Right-hand support for the boom of a toy excavator, working with a left one that it meets on the machine's middle plane.

Datum: turning axis, deck top, middle plane; x forward, z up, mm.
- Boom foot: pivot at (-12, 33), eye 7.6 in diameter, boom side 9.1 from the middle. A lug on it, 7.2 to 10 from the pivot and 2.8 proud, must be stopped when its face stands at 196° from forward.
- Lifting cylinder: a 4 mm pin at (25, 10) ends 7 from the middle; its eye is 6.4 wide.
- Deck 1.6 thick: slots at x -27.1 to -20.9 (12.3 to 14.9 from the middle) and 18.9 to 27.6 (13.0 to 14.9).
- Screws 2.3 × 8 come from the left at the pivot, (-14, 7) and (7, 7).
- Cab from 15.5 to the right; cover from x -31.2 back.
- Loads, shared by both: 57 N down on the pin. Each side's rear is pulled up with 19 N.
- Must fasten to the deck without tools. 50,000 yearly.

An ABS half shell does this in one moulding: a 1.7 mm side plate, a rim for stiffness, and bosses reaching to the middle plane.

The pivot boss is 7.5 mm at its root and narrows by its draft. It meets the left one inside the boom's eye, so the screw that joins them also closes the pivot. Another boss carries a blind 4.3 mm seat for the cylinder's pin. A block beside the pivot meets the boom's lug at the top of its travel.

The boom's load tips the bracket forward and lifts its rear. At the front a rigid toe reaches 2 mm under the deck. At the rear a hook snaps in. 19 N on its 10 mm² section is under 2 MPa, but the deck bears on the barb about 1.25 mm outside the section's middle, and that bending adds 8 MPa. The sum, 10 MPa, is about a quarter of ABS's strength. The hook has to bend, so two slits free a tongue about 12 mm long. Bending it 0.7 mm strains it about 1.3%.

Low walls round the foot reach to the middle plane and meet the left bracket's.

The model, in FreeCAD:

```python
"""Bracket right: x forward from the turning axis, y up with the deck's top at 50, z from the middle plane to the machine's right."""

import math
import FreeCAD as App
import Part
from FreeCAD import Vector

DRAFT = 0.6
ROUND_DRAFT = 1.5
WALL = 1.5
PLAY = 0.2  # across every pivot and loose seat
BARB = 0.7
LATCH = 0.2
PILOT, SCREW_BOSS = 1.8, 5.0
DECK_UNDER = 48.4
DECK_Z = 50
HOOK_W = 6
HOOK_DROP = 4.3
TRUNNION = 4
EYE_W = 6.4
BOOM_AT, BOOM_ANGLE, BOOM_RANGE = (-12, 83), 14, (-20, 17)
PIVOT = 7.4
FORK_IN = 9.6
BOOM_STOP = (7.2, 10, 165, -45)
BRACKET_IN, BRACKET_OUT, RAM_FOOT, NOSE_R = 13.1, 14.8, (25, 60), 7.3
BRACKET = [(-30.7, DECK_Z), (29.5, DECK_Z), (29.5, 56), (24, 66), (10.5, 67.5), (-3, 95, 17), (-30.7, 95, 13)]
BRACKET_BOX = (-30.7, DECK_Z, 15, 64)
BRACKET_SCREWS = [(-14, 57), (7, 57)]
BRACKET_HOOK = -24
TONGUE_TOP = 60
BRACKET_TOE = 24.5
TOE_L = 2


def polar(length, angle, start=(0, 0)):
    return start[0] + length * math.cos(math.radians(angle)), start[1] + length * math.sin(math.radians(angle))


def outline(points, z, inset=0):
    """A wire at height z through counterclockwise corners (x, y) or (x, y, radius), moved inwards by the inset."""
    corners, edges, ends = [Vector(p[0], p[1], z) for p in points], [], []
    for k, (p, corner) in enumerate(zip(points, corners)):
        back = (corners[k - 1] - corner).normalize()
        on = (corners[(k + 1) % len(points)] - corner).normalize()
        n0, n1 = Vector(back.y, -back.x, 0), Vector(-on.y, on.x, 0)
        at = corner + (n0 + n1) * (inset / (1 + n0.dot(n1)))
        if len(p) > 2:
            radius = p[2] - inset
            half = math.acos(back.dot(on)) / 2
            leg = radius / math.tan(half)
            middle = at + (back + on).normalize() * (radius / math.sin(half) - radius)
            ends.append((at + back * leg, middle, at + on * leg))
        else:
            ends.append((at, None, at))
    for before, (start, middle, end) in zip([ends[-1], *ends], ends):
        edges.append(Part.LineSegment(before[2], start).toShape())
        if middle is not None:
            edges.append(Part.Arc(start, middle, end).toShape())
    return Part.Wire(edges)


def rect(x0, y0, x1, y1):
    return [(x0, y0), (x1, y0), (x1, y1), (x0, y1)]


def patch(at, w, h):
    return rect(at[0] - w / 2, at[1] - h / 2, at[0] + w / 2, at[1] + h / 2)


def narrowing(z0, z1, taper):
    """What is higher than 3 gets the usual draft."""
    if taper is None:
        taper = DRAFT if abs(z1 - z0) > 3 else 0
    return abs(z1 - z0) * math.tan(math.radians(taper))


def prism(points, z0, z1, taper=None, inset=0):
    """An outline extruded from z0 to z1, narrowing on the way."""
    narrower = narrowing(z0, z1, taper)
    base = outline(points, z0, inset)
    if not narrower:
        return Part.Face(base).extrude(Vector(0, 0, z1 - z0))
    loft = Part.makeLoft([base, outline(points, z1, inset + narrower)], True, True)
    faces = []
    for face in loft.Faces:
        # the straight sides are flat, so make them true planes
        if isinstance(face.Surface, Part.BSplineSurface):
            ring = [v.Point for v in face.OuterWire.OrderedVertexes]
            face = Part.Face(Part.makePolygon(ring + ring[:1]))
        faces.append(face)
    return Part.Solid(Part.Shell(faces))


def disc(at, d, z0, z1, taper=None):
    """A round pin or hole from z0 to z1, narrowing on the way."""
    narrower = narrowing(z0, z1, taper)
    base, axis = Vector(at[0], at[1], z0), Vector(0, 0, z1 - z0)
    if not narrower:
        return Part.makeCylinder(d / 2, abs(z1 - z0), base, axis)
    return Part.makeCone(d / 2, d / 2 - narrower, abs(z1 - z0), base, axis)


def rim(points, root, tip, wall=WALL):
    """A wall along the outline's edge, drafted on both faces from its root."""
    return prism(points, root, tip).cut(prism(points, tip, root, inset=wall - 0.1))


def oblong(x, y0, y1, d, z, height):
    r = d / 2
    return Part.Face(Part.Wire([
        Part.Arc(Vector(x + r, y1, z), Vector(x, y1 + r, z), Vector(x - r, y1, z)).toShape(),
        Part.LineSegment(Vector(x - r, y1, z), Vector(x - r, y0, z)).toShape(),
        Part.Arc(Vector(x - r, y0, z), Vector(x, y0 - r, z), Vector(x + r, y0, z)).toShape(),
        Part.LineSegment(Vector(x + r, y0, z), Vector(x + r, y1, z)).toShape(),
    ])).extrude(Vector(0, 0, height))


def hook(x, back, face):
    """A hook under a wall that lies in XY and stands on the deck: a tongue from back to face, its barb beyond the face."""
    catch, tip = DECK_UNDER - LATCH, DECK_Z - HOOK_DROP
    section = [(DECK_Z + 1, back), (DECK_Z + 1, face), (catch, face), (catch, face + BARB), (catch - 0.5, face + BARB), (tip, face - 0.4), (tip, back)]
    ring = [Vector(x - HOOK_W / 2, y, z) for y, z in section]
    return Part.Face(Part.makePolygon(ring + ring[:1])).extrude(Vector(HOOK_W, 0, 0))


def stop(pivot, lug, end, root):
    """The block that the next link's lug meets when that link stands at the end angle."""
    r0, r1, angle, span = lug
    face, back = angle + end, angle + end - 0.6 * span
    return prism([polar(r, a, pivot) for r, a in ((r0 - 0.8, face), (r1, face), (r1, back), (r0 - 0.8, back))], root, FORK_IN)


# a half shell's side, with a bevelled edge
part = prism(BRACKET, BRACKET_IN, BRACKET_OUT - 0.7)
nose_tip = EYE_W / 2 + 0.2
pads = [
    prism(BRACKET, BRACKET_OUT - 0.7, BRACKET_OUT, 45),
    rim(BRACKET, BRACKET_IN, FORK_IN),
    rim(rect(*BRACKET_BOX), BRACKET_IN, 0),
    prism(rect(BRACKET_BOX[0], BRACKET_BOX[3] - 1, BRACKET_BOX[0] + WALL, 69), BRACKET_IN, 0),
    # nose, in which the boom cylinder's rod turns
    disc(RAM_FOOT, 2 * NOSE_R, BRACKET_IN, BRACKET_OUT),
    disc(RAM_FOOT, 2 * NOSE_R, BRACKET_IN, nose_tip, ROUND_DRAFT).cut(
        disc(RAM_FOOT, 2 * (NOSE_R - WALL + 0.1), nose_tip, BRACKET_IN, ROUND_DRAFT)),
    disc(RAM_FOOT, TRUNNION + 3, BRACKET_IN, nose_tip, ROUND_DRAFT),
    prism(rect(BRACKET_BOX[2] - 1, DECK_Z, BRACKET[1][0], DECK_Z + WALL), BRACKET_IN, 0),
    disc(BOOM_AT, PIVOT + 0.1, BRACKET_IN, 0),
    stop(BOOM_AT, BOOM_STOP, BOOM_ANGLE + BOOM_RANGE[1], BRACKET_IN),
]
pads += [disc(at, SCREW_BOSS, BRACKET_IN, 0) for at in BRACKET_SCREWS]
for pad in pads:
    part = part.fuse(pad).removeSplitter()

pockets = [
    disc(RAM_FOOT, TRUNNION + PLAY + 0.1, EYE_W / 2, BRACKET_IN - 0.3),
    prism(rect(RAM_FOOT[0] + 4.5, RAM_FOOT[1] - 2, RAM_FOOT[0] + 9, RAM_FOOT[1] + 2), 0, 8.5),
]
# screw pilots
pockets += [disc(at, PILOT + 0.1, 0, BRACKET_IN - 0.3) for at in [BOOM_AT, *BRACKET_SCREWS]]

# a hook on a tongue at the rear, a rigid toe at the front
pockets.append(prism(patch((BRACKET_HOOK, DECK_Z), HOOK_W + 2, 4), 0, BRACKET_IN))
for pocket in pockets:
    part = part.cut(pocket)
part = part.fuse(hook(BRACKET_HOOK, BRACKET_IN, BRACKET_OUT)).removeSplitter()
for x in (BRACKET_HOOK - HOOK_W / 2 - 1, BRACKET_HOOK + HOOK_W / 2):
    part = part.cut(Part.makeBox(1, TONGUE_TOP - DECK_Z + 1, BRACKET_OUT - BRACKET_IN, Vector(x, DECK_Z - 1, BRACKET_IN)))
heel, instep, catch, sole = BRACKET_TOE - HOOK_W / 2, BRACKET_TOE + HOOK_W / 2, DECK_UNDER - LATCH, DECK_Z - HOOK_DROP
toe = prism([(heel, DECK_Z + 1), (heel, sole), (instep + TOE_L, sole), (instep + TOE_L, catch), (instep, catch), (instep, DECK_Z + 1)], BRACKET_IN, BRACKET_OUT)
part = part.fuse(toe).removeSplitter()
for x in (-8, -5, -2, 1):
    part = part.cut(oblong(x, 58, 66, 0.9, BRACKET_OUT, -0.3))

result = part.removeSplitter()
Part.show(result)
```
